- Turns the drive through 90° into the last reducer of a robot's wrist.
- Datum: the point where the two axes cross, distances along this part's axis.
- Mate: straight mitre gear, 17 teeth, module 2.5, ratio 1:1.
- Reducer's input sleeve: bore Ø12 from 28 to 53, outside Ø22, keyway for a 4 x 4 x 16 key. A washer and an M5 screw close its far end and must clamp it.
- Housing bore round the teeth: Ø49.
- Torque 11.2 N m at the motor's peak, up to 3,540 rpm, in grease.
- 300 a year. The works has neither a bevel generator nor a gear grinder.

A 1:1 pair needs equal gears, so this one also has 17 teeth of module 2.5. The largest radius is 23 mm, which clears the Ø49 bore by 1.5 mm.

Gear and shaft are one piece, because a separate gear would need a second key in very little length. Behind the teeth an Ø18 hub ends at 28, where the reducer's sleeve rests on it. The Ø12 shaft carries the key and ends at 52, 1 mm inside the sleeve. The washer therefore clamps the sleeve and not the shaft's end, with the M5 thread in the shaft.

The tooth face is about 7 mm long. At its mean radius the load is 11.2 / 0.0188 = 600 N, which gives roughly 115 MPa at the root.

The blank is turned and each gap is milled singly, since no bevel generator is at hand. Case-hardening 16MnCr5 and then polishing the teeth gives them a wearing skin. Only 1.1 mm of steel stands between the keyway's floor and the M5 thread, and a case from both sides would leave it brittle. The shaft and its thread are therefore masked before carburising.

The part in CadQuery (millimetres):

```python
"""Twist driven mitre."""

import math
import cadquery as cq

LEAD_IN = 0.5  # chamfer on seats and turned edges
MITRE_THINNING = 0.1
DRILL_POINT = 0.3  # length of a 118 degree point, in diameters

# Straight mitre teeth; the apex is at the origin and the hub toward +Z
MODULE, COUNT, FRONT, BACK = 2.5, 17, 15, 24.5
RADIUS = MODULE * COUNT / 2
SPUR_COUNT = COUNT * math.sqrt(2)
SPUR_RADIUS = MODULE * SPUR_COUNT / 2

HUB, HUB_END = 18, 28
SHAFT, SHAFT_END = 12, 52

# A DIN 6885 A key on the +X side of the shaft
KEY_WIDTH, KEY_HEIGHT, KEY_LENGTH, KEY_MIDDLE = 4, 4, 16, 42
KEY_FLOOR = SHAFT / 2 - 0.6 * KEY_HEIGHT

# M5 tapped hole in the shaft's end
TAP, TAP_PITCH, TAP_DRILL, TAP_DEPTH = 5, 0.8, 4.2, 10


def polar(radius, angle):
    return (radius * math.cos(math.radians(angle)), radius * math.sin(math.radians(angle)))


def half_angle(r):
    """Half a tooth's thickness at that radius, in degrees."""
    pressure = math.radians(20)
    roll = math.acos(min(SPUR_RADIUS * math.cos(pressure) / r, 1))
    return math.degrees((math.pi * MODULE / 2 - MITRE_THINNING) / (2 * SPUR_RADIUS) + math.tan(pressure) - pressure - math.tan(roll) + roll)


def gap(size):
    """Outline of the gap that lies on +X, square to the pitch cone; size is 1 at the heel."""
    radii = (MODULE * (SPUR_COUNT - 2.5) / 2, SPUR_RADIUS, MODULE * (SPUR_COUNT + 2) / 2 + 0.2)
    flank = [polar(r, 180 / SPUR_COUNT - half_angle(r)) for r in radii]
    root, middle, tip = [(u * size, v * size) for u, v in flank]
    plane = cq.Plane(origin=(0, 0, 2 * RADIUS * size), xDir=(1, 0, -1), normal=(1, 0, 1))
    return (
        cq.Workplane(plane)
        .moveTo(*root)
        .threePointArc(middle, tip)
        .lineTo(tip[0] + math.sqrt(2) * size, 0)
        .lineTo(tip[0], -tip[1])
        .threePointArc((middle[0], -middle[1]), (root[0], -root[1]))
        .close()
        .val()
    )


# Face cone and back cone, then the hub and the shaft
rise = MODULE * math.sqrt(0.5)
r, z = RADIUS + rise, RADIUS - rise
gear = (
    cq.Workplane("XZ")
    .polyline([
        (0, FRONT),
        (r * FRONT / z, FRONT),
        (r, z),
        (2 * RADIUS - BACK, BACK),
        (HUB / 2, BACK),
        (HUB / 2, HUB_END - LEAD_IN),
        (HUB / 2 - LEAD_IN, HUB_END),
        (SHAFT / 2, HUB_END),
        (SHAFT / 2, SHAFT_END - LEAD_IN),
        (SHAFT / 2 - LEAD_IN, SHAFT_END),
        (0, SHAFT_END),
    ])
    .close()
    .revolve(360, (0, 0, 0), (0, 1, 0))
)

# the gap shrinks toward the apex
cutter = cq.Workplane(obj=cq.Solid.makeLoft([gap(0.55), gap(1.12)], True))
for k in range(COUNT):
    gear = gear.cut(cutter.rotate((0, 0, 0), (0, 0, 1), 360 * k / COUNT))

key_slot = (
    cq.Workplane("YZ", origin=(KEY_FLOOR, 0, KEY_MIDDLE))
    .slot2D(KEY_LENGTH, KEY_WIDTH, 90)
    .extrude(KEY_HEIGHT)
)

drilled = TAP_DEPTH + 3 * TAP_PITCH
end_tap = (
    cq.Workplane("XZ", origin=(0, 0, SHAFT_END))
    .polyline([
        (0, 0),
        (TAP / 2, 0),
        (TAP / 2, -TAP_DEPTH),
        (TAP_DRILL / 2, -TAP_DEPTH),
        (TAP_DRILL / 2, -drilled),
        (0, -drilled - DRILL_POINT * TAP_DRILL),
    ])
    .close()
    .revolve(360, (0, 0, 0), (0, 1, 0))
)

result = gear.cut(key_slot).cut(end_tap)
```
